- Holds the proximity switch that allows a walk-behind crane to drive only while its tiller is between 12° and 66° from upright.
- Positions are from the tiller's pivot: x in the direction in which the tiller tips, z up.
- The tiller is a 50 mm square tube, centred on the pivot; its side face lies 25 mm from the middle plane.
- Switch: M12 × 1, 30 mm long, range 4 mm, looking square at that side face.
- Mounting surface: an 8 mm steel cheek, outer face 34 mm from the middle plane. Its top edge is at about z = 22 near x = 17, rounds down to z = 13 at x = 25, and falls steeply from there to z = −10 at x = 32.
- A pin's shim and circlip fill a circle of 11.5 mm radius round the pivot on that face.
- Knocks and vibration, rain; one per crane, 150 a year.

The angles fix where the switch goes. Halfway between 12° and 66° is 39°, and the tube must cover the switch for 27° either side. Half its width is 25 mm, so the radius is 25 / sin 27° = 55 mm. That puts the switch at x = 34.6, z = 42.7, above the cheek's edge, where it can look past the cheek at the tube.

The bracket is a small tapered lug of 6 mm S355, laser-cut. A 13 mm radius surrounds the switch, and a 7 mm radius at the foot laps the cheek behind the pivot, over 4 mm clear of the circlip. It is welded on, so a knock can't turn it.

The switch screws into an M12 × 1 thread in the plate, six turns deep. That lets its gap to the tube be set, and a lock nut holds it.

The part in FreeCAD (millimetres):

```python
"""Switch bracket. Laps the right cheek behind the tiller's pin.

x is from the steering axis and z from the ground, so the tiller's pivot lies at (168, 640); y = 0 is the cheek's outer face.
"""

import math
import FreeCAD as App
import Part
from FreeCAD import Vector

TILLER_PIVOT = (168, 640)
TILLER_SWITCH = (55, 39)
SWITCH_BRACKET_T = 6


def polar(r, angle):
    return r * math.cos(math.radians(angle)), r * math.sin(math.radians(angle))


def belt(a, b):
    """The outline that a belt takes round two circles (x, z, r)."""
    along = math.degrees(math.atan2(b[1] - a[1], b[0] - a[0]))
    normal = math.degrees(math.acos((a[2] - b[2]) / math.dist(a[:2], b[:2])))

    def on(circle, angle):
        x, z, r = circle
        dx, dz = polar(r, angle)
        return Vector(x + dx, 0, z + dz)

    a1, a2, a3 = [on(a, along + f) for f in (normal, 180, -normal)]
    b1, b2, b3 = [on(b, along + f) for f in (-normal, 0, normal)]
    return Part.Face(Part.Wire([
        Part.Arc(a1, a2, a3).toShape(),
        Part.LineSegment(a3, b1).toShape(),
        Part.Arc(b1, b2, b3).toShape(),
        Part.LineSegment(b3, a1).toShape(),
    ]))


def tiller_switch_at():
    up, back = polar(*TILLER_SWITCH)
    return TILLER_PIVOT[0] + back, TILLER_PIVOT[1] + up


x, z = tiller_switch_at()
bracket = belt((x, z, 13), (TILLER_PIVOT[0] + 22, TILLER_PIVOT[1] + 6, 7)).extrude(Vector(0, SWITCH_BRACKET_T, 0))
bracket = bracket.cut(Part.makeCylinder(12 / 2, SWITCH_BRACKET_T + 2, Vector(x, -1, z), Vector(0, 1, 0)))

result = bracket
Part.show(result)
```
